- Students change a robot's battery by hand, without tools. This part carries the pack and keeps it from sliding out endways.
- Datum: x from the robot's centre line, y from the pack's, z up from the deck, in mm.
- Pack: 135.8 long in x, centred at x = -7; 45.8 wide, 23.2 high, 345 g. Its long edges are round, and the flat underside is 22.6 wide.
- It goes in and out at the left (-x).
- Four M3 posts stand at (±38.1, ±25.4) and guide the pack's sides. They can take nuts.
- Two soft bumpers above the pack end at z = 25.0.
- The deck is flat to x = -52.5 and then falls away; beyond its edge there is 8 of free depth.
- 500 a year, indoors.

A stop, a spring catch and two fixing ears in one piece suit powder printing in PA12, which needs no mould at 500 a year. It is printed flat, so the catch bends along its layers.

The floor is 2 mm thick and as wide as the pack's flat. It lifts the pack's top to 25.2 mm, which squeezes the bumpers by 0.2 mm. Two ears go under nuts on the rear posts.

A 7 mm high stop stands at the right. At the left a tongue 14 mm wide ends in a 3 mm tooth. Stop and tooth leave the pack 0.3 mm at each end.

The tongue runs out beyond the deck, so a finger can press it down. From the deck's bend to the tooth it is 22.7 mm long: 3 mm of travel strains it by 1.5 x 2 x 3 / 22.7² = 1.7%, with about 12 N.

The part in OpenSCAD (millimetres):

```openscad
// Battery cradle. The pack slides in from the left, over the catch and up to the stop; a finger presses the catch down to free it.

$fn = 96;
eps = 0.01;

PITCH = 12.7;
EDGE_R = 1;
M3_HOLE = 3.4;
CELL_D = 22.6;
CELL_L = 42.6;
CRADLE_T = 2;
CRADLE_PLAY = 0.3;
CRADLE_EAR = 8;
STOP_H = 7;
CATCH_W = 14;
CATCH_H = 3;
CATCH_L = 6;
CATCH_ROOT = -44;
BATTERY_X = -7;
STACK = 3 * CELL_L;
CAP_H = 4;

left = BATTERY_X - (STACK / 2 + CAP_H + CRADLE_PLAY);
right = BATTERY_X + (STACK / 2 + CAP_H + CRADLE_PLAY);
ears = [for (x = [-3, 3]) [x * PITCH, 2 * PITCH]];

module plan() {
    translate([CATCH_ROOT, -CELL_D / 2])
        square([right + CRADLE_T - CATCH_ROOT, CELL_D]);
    translate([left - CATCH_L, -CATCH_W / 2])
        square([CATCH_ROOT - left + CATCH_L + eps, CATCH_W]);
    for (ear = ears)
        translate([ear.x - CRADLE_EAR / 2, 0])
            square([CRADLE_EAR, ear.y + CRADLE_EAR / 2]);
}

// Rounds inner and outer corners alike
module rounded(r) {
    offset(r = r) offset(r = -2 * r) offset(delta = r) children();
}

module base() {
    linear_extrude(CRADLE_T)
        difference() {
            rounded(EDGE_R / 2) plan();
            for (ear = ears)
                translate(ear) circle(d = M3_HOLE);
        }
}

// Full height, so the base keeps square corners at this end
module stop() {
    r = 2 * EDGE_R;
    translate([right, 0, 0])
        rotate([90, 0, 90])
            linear_extrude(CRADLE_T)
                hull() {
                    translate([-CELL_D / 2, 0])
                        square([CELL_D, CRADLE_T]);
                    for (s = [-1, 1])
                        translate([s * (CELL_D / 2 - r), CRADLE_T + STOP_H - r])
                            circle(r);
                }
}

// Ramp on the left, square face towards the pack; its foot sinks into the base
module catch() {
    rotate([90, 0, 0])
        linear_extrude(CATCH_W, center = true)
            polygon([
                [left - CATCH_L + EDGE_R, CRADLE_T / 2],
                [left, CRADLE_T / 2],
                [left, CRADLE_T + CATCH_H],
                [left - EDGE_R, CRADLE_T + CATCH_H],
                [left - CATCH_L + EDGE_R, CRADLE_T]
            ]);
}

union() {
    base();
    stop();
    catch();
}
```
